- Fixes a sensor head to the front of a floor robot's column, and carries a loudspeaker inside it.
- Datum: the column's flat front face; u runs up it from its top edge, y across, n out from it.
- Column: M6 threads at u -172 and -42, y ±74; cables come through a 26 mm hole at u -70, y 0.
- Head: a plastic shell 204 wide inside with 4 mm walls. M4 screws enter its sides at u -154 and -2, n 22.
- The shell's back is open from u -225 to -14, 203.5 wide. Above that a back wall remains, at n 0 to 4. The shell is set on about 27 mm too high and slid down.
- Speaker: two M4 screws at u -146, y ±46.
- People grab the head: 300 N sideways.
- 300 a year.

The head's screws come in from the sides and the column's from the front, so the shape is a U: a base on the column and two flanges just inside the shell. I laser-cut and bend it from 4 mm S235 and powder coat it. At 4 mm the sheet takes M4 threads directly, with no nuts to hold inside a closed head.

With 300 N on one flange, about 20 mm above the base, the bend sees 300 × 20 / 432 = 14 MPa.

The base ends at u -26, but the flanges run on to u 7 as ears, cut free up to n 13. The shell's remaining back wall slides down beneath them, and the upper screws still find metal at u -2. The ears are the weakest place: with the 300 N on one upper screw, 24 mm beyond the base's end, an ear 19 mm wide sees 300 × 24 / 50.7 = 142 MPa, against a yield of 235 MPa. In 3 mm sheet it would be 253 MPa, so the ears need the 4 mm as much as the threads do.

Outside it measures 202, which leaves 1 mm a side for the moulded shell. The screws have to draw the plastic across that gap. The opening in the shell's back is tighter: it leaves 0.75 mm a side. A bracket 203.3 outside would have 0.1 mm a side there, and the powder coat alone would take about 0.08 of that. With the spread of bending and moulding, it could jam. A 24 mm hole with a grommet takes the cables.

The part in FreeCAD (millimetres):

```python
"""Head bracket."""

import FreeCAD as App
import Part
from FreeCAD import Vector

Y = Vector(0, 1, 0)
Z = Vector(0, 0, 1)
SIDES = (-1, 1)
CLEAR = {2.9: 3.2, 3: 3.4, 4: 4.5, 4.8: 5.5, 5: 5.5, 6: 6.6, 8: 9, 10: 11, 12: 13.5}  # clearance holes, ISO 273


def rod(d, start, way, length):
    return Part.makeCylinder(d / 2, length, start, way)


def rounded(box, r, spots):
    """The box with its edges through the given midpoints rounded."""
    return box.makeFillet(r, [e for e in box.Edges if any(e.CenterOfMass.distanceToPoint(at) < 1e-4 for at in spots)])


MEDIUM_GROMMET_D = 24
HEAD_WALL = 4
HEAD_HALF = 106
BRACKET_WAY = (-70, 0)
HEAD_IN, HEAD_BRACKET_T = HEAD_HALF - HEAD_WALL - 1, 4  # passes the shell's opening, 203.5 wide, with 0.75 a side
HEAD_BRACKET_SCREWS = [(u, s * 74) for u in (-172, -42) for s in SIDES]
HEAD_SCREWS = [(u, s, 22) for s in SIDES for u in (-154, -2)]
SPEAKER_SCREWS = [(-146, s * 46) for s in SIDES]

t = HEAD_BRACKET_T
x0, x1 = -188, 7

# bent sheet, inner radius t
outer = Part.makeBox(x1 - x0, 2 * HEAD_IN, 32, Vector(x0, -HEAD_IN, 0))
outer = rounded(outer, 2 * t, [Vector((x0 + x1) / 2, s * HEAD_IN, 0) for s in SIDES])
inner = Part.makeBox(x1 - x0 + 2, 2 * (HEAD_IN - t), 32, Vector(x0 - 1, t - HEAD_IN, t))
inner = rounded(inner, t, [Vector((x0 + x1) / 2, s * (HEAD_IN - t), t) for s in SIDES])
bracket = outer.cut(inner)

notch = Part.makeBox(34, 220, 14, Vector(-26, -110, -1))
bracket = bracket.cut(rounded(notch, 4, [Vector(-26, 0, 13)]))

tools = [rod(CLEAR[6], Vector(x, y, -1), Z, t + 2) for x, y in HEAD_BRACKET_SCREWS]
tools.append(rod(MEDIUM_GROMMET_D, Vector(*BRACKET_WAY, -1), Z, t + 2))
# threads are drawn at their major diameter
tools += [rod(4, Vector(x, s * (HEAD_IN + 1), z), Y * -s, t + 2) for x, s, z in HEAD_SCREWS]
tools += [rod(4, Vector(x, y, -1), Z, t + 2) for x, y in SPEAKER_SCREWS]

result = bracket.cut(tools).removeSplitter()
Part.show(result)
```
